Design the upper anchor for a wheel's spring damper on a mobile robot. It belongs to the steel chassis wall; distances are from that wall's outer face, heights from the ground.

- The damper's upper eye is centred 33 mm out and 214 mm up. Its pin is held by an M10 screw and needs a flat seat 12 mm out.
- The wall is flat up to 142 mm, then bends away inward.
- A 38 mm spring surrounds the damper's axis below the eye.
- Directly beneath, the swinging wheel carrier rises to 108 mm in the same plane.
- Worst load: 1.23 kN upward at the eye, when the parked robot stands on one wheel.
- Indoor, dry. 240 a year.

A plain upright bar does this job: 12 mm S235 plate, laser-cut, 30 mm wide with a round head about the hole. The thickness puts the pin's seat straight at 12 mm, and the spring, whose near side is at 33 - 19 = 14 mm, still clears it by 2 mm.

The lower end stops at 113 mm, 5 mm above the wheel carrier at its highest. That leaves 29 mm of overlap on the wall's flat for the weld.

The eye hangs 27 mm outside the bar's middle, so the load bends it with 1,230 x 27 = 33 N m. Even at the hole, where 20 mm of width is left, the section modulus is 20 x 12² / 6 = 480 mm³ and the bending stress 69 MPa, well below the steel's 235.

The M10 thread is cut right through the bar, so no nut is needed on the wall's side.

The part in CadQuery (millimetres):

```python
"""Strut tower.

The origin is the hole's centre on the wall's outer face, 214 above the ground; y points up and z outward.
WALL_X and ROCKER_X are measured from the robot's middle, STRUT_Z and TOWER_LOW from the ground.
"""

import cadquery as cq

WALL_X = 238
ROCKER_X = 240
ROCKER_T = 10
STRUT_Z = 70
STRUT_L = 144
TOWER_W, TOWER_T, TOWER_LOW = 30, ROCKER_X + ROCKER_T - WALL_X, 113
width = TOWER_W
low = STRUT_Z + STRUT_L - TOWER_LOW
hole = 10
thickness = TOWER_T

bar = (
    cq.Workplane("XY")
    .moveTo(-width / 2, 0)
    .lineTo(-width / 2, -low)
    .lineTo(width / 2, -low)
    .lineTo(width / 2, 0)
    .threePointArc((0, width / 2), (-width / 2, 0))
    .close()
    .moveTo(0, 0)
    .circle(hole / 2)
    .extrude(thickness)
)

result = bar
```
